This is the foot of a robot's stand, and it spreads the load onto a concrete floor. Four posts, each 100 mm square, stand on it with their centres at x ±185 and y ±230 mm from its middle; M16 bonded anchors hold it down, and each may be pulled with 8 kN at most when an emergency stop tips the stand by 14 kN m in any direction. Four M16 levelling screws at x ±292, y ±243 turn in threaded pads that are welded on top of it, and must pass through to the floor, grout is then poured under the foot from inside the stand, and the whole must stay within 950 x 950 mm, indoors, 1,500 times a year.

The plate has to keep the anchors' pull low and stay flat under the posts. I cut it from 30 mm S235 with plasma, 840 mm square, with the corners trimmed to a 450 mm radius.

Eight anchors sit at 372 and 155 mm from the centre lines. Tipping about one edge, the farthest pair pulls 14 kN m × 792 / (2 × (792² + 575² + 265² + 48²)) = 5.4 kN each. That force acts 137 mm outside the post's face. Over 100 mm of plate width it gives 740 N m / 15,000 mm³ = 49 MPa, against a yield of 225 at this thickness.

Four spare holes lie between the anchor pairs, for a place where the drill meets reinforcement. All sixteen holes are 20 mm, so anchors and levelling screws need one drill and have play. The 200 mm opening in the middle takes the grout.

The part in CadQuery (millimetres):

```python
"""Floor plate."""

import cadquery as cq


def both(*points):
    """Points with their mirror images across y = 0."""
    return tuple((x, side * y) for x, y in points for side in (-1, 1))


FLOOR_W, FLOOR_R, PLATE_T = 840, 450, 30
PAD_AT = (278, 243)
PAD_HOLE = (14, 0)
JACKS = both(*((side * (PAD_AT[0] + PAD_HOLE[0]), PAD_AT[1]) for side in (-1, 1)))  # M16 jack screws level the pedestal, and come out once it is grouted
ANCHOR_REACH = 372
ANCHOR_SPREAD = 155
ANCHOR_HOLE = 20
ANCHORS = both(*((side * a, b) for side in (-1, 1) for a, b in ((ANCHOR_REACH, ANCHOR_SPREAD), (ANCHOR_SPREAD, ANCHOR_REACH))))
SPARE_HOLES = ((ANCHOR_REACH, 0), (0, ANCHOR_REACH), (-ANCHOR_REACH, 0), (0, -ANCHOR_REACH))
GROUT_HOLE = 200

result = (
    cq.Workplane("XY")
    .rect(FLOOR_W, FLOOR_W)
    .extrude(PLATE_T)
    .intersect(cq.Workplane("XY").circle(FLOOR_R).extrude(PLATE_T))
    .cut(cq.Workplane("XY").circle(GROUT_HOLE / 2).extrude(PLATE_T))
    .cut(cq.Workplane("XY").pushPoints(ANCHORS + SPARE_HOLES + JACKS).circle(ANCHOR_HOLE / 2).extrude(PLATE_T))
)
```
